In the indexing box of a tool magazine, a bevel gear turns a barrel cam at 48 rpm, either way, and this shaft joins the two. From the middle of the cam's barrel, the cam reaches 42 mm to the left and 26 mm to the right, a spacer follows up to 76 mm and the gear up to 90 mm, all with 20 mm bores and 6 mm keyways; sealed bearings, 17 × 35 × 10 mm with inner rings 22.8 mm across, sit at 76 to 86 mm on the left and 93 to 103 mm on the right, and a loose thrust ring fills the gap between gear and right bearing. The shaft carries 5.7 N m and the cam's end thrust of 383 N either way, runs in a greased box, and is pushed in with its keys from the left, through the 35 mm bearing bore, when cam, spacer and gear are already in place; 300 are needed a year.

The way it goes in decides the shape: everything right of the cam's shoulder must pass through the hubs. So one diameter, 19.98 mm, serves cam, spacer and gear, and it steps down to 17.01 mm for the right bearing.

The cam rests against a 25 mm shoulder, which still passes the 35 mm bore. Next to the left bearing the shaft is 22 mm, so it touches only the inner ring. The 20 mm part ends 0.5 mm short of the gear's back, so the thrust ring presses on the gear and not on the shaft's step.

Both keyways are 6 × 32 mm and lie in one line, because the gear's key has to slide through the cam's keyway.

I turn it from C45, mill the keyways and grind the seats. Under a keyway 16.5 mm of depth remains; taken as a round bar, that sees 16 × 5,700 N mm / (π × 16.5³) = 6.5 MPa in torsion alone, which is low for C45.

The part in build123d (millimetres):

```python
"""Cam shaft."""

from build123d import *

CAP_LEFT = -89
CAP_RIGHT = 106
PINION_BORE = 10
GEAR_BACK = 90
SMALL = (17, 22.8, 35, 10)
CAM_END = -42
SEAT_D = 20
CAP_SPIGOT = 2.5
SHIM = (34.9, 25, 0.5)  # DIN 988, 25 x 35; the thickness is chosen at assembly to centre the pocket and take up the end play
LEFT_BEARING, RIGHT_BEARING = CAP_LEFT + CAP_SPIGOT + SHIM[2], CAP_RIGHT - CAP_SPIGOT - SHIM[2] - SMALL[3]
CAM_KEYS, CAM_KEY = (-8, 71), (6, 32, 3.5, 2.8)  # DIN 6885: width, length, depth in shaft, depth in hub
PRESS_R, SLIP = SMALL[0] / 2 + 0.005, 0.01  # bearing seats k6, for C3 clearance; a slip fit comes off the shaft's radius
STUB_D = 12
HUB_SEAT_R, STUB_R, NOSE_R = (d / 2 - SLIP for d in (SEAT_D, STUB_D, PINION_BORE))
CAM_SHAFT = [(0, LEFT_BEARING), (PRESS_R, LEFT_BEARING, 0.5), (PRESS_R, LEFT_BEARING + SMALL[3]), (11, LEFT_BEARING + SMALL[3]),
             (11, LEFT_BEARING + 14), (12.5, LEFT_BEARING + 14), (12.5, CAM_END), (HUB_SEAT_R, CAM_END), (HUB_SEAT_R, GEAR_BACK - 0.5, 0.5),
             (PRESS_R, GEAR_BACK - 0.5), (PRESS_R, RIGHT_BEARING + SMALL[3], 0.5), (0, RIGHT_BEARING + SMALL[3])]


def chamfered(outline):
    """The corners of a turned outline, with its chamfers cut."""
    corners = []
    for before, (r, z, *size), after in zip([outline[-1], *outline], outline, [*outline[1:], outline[0]]):
        corners += [tuple(Vector(r, z) + (Vector(*n[:2]) - Vector(r, z)).normalized() * size[0])[:2] for n in (before, after)] if size else [(r, z)]
    return corners


def turned(outline):
    with BuildPart() as body:
        with BuildSketch(Plane.XZ):
            Polygon(*chamfered(outline))
        revolve(axis=Axis.Z)
    return body.part


def shaft_keyways(d, places, key):
    with BuildSketch(Plane.YZ.offset(d / 2 - key[2])) as seats:
        with Locations(*[(0, z) for z in places]):
            SlotOverall(key[1], key[0], rotation=90)
    extrude(seats.sketch, key[0], mode=Mode.SUBTRACT)


with BuildPart() as shaft:
    add(turned(CAM_SHAFT))
    shaft_keyways(SEAT_D, CAM_KEYS, CAM_KEY)

result = shaft.part
```
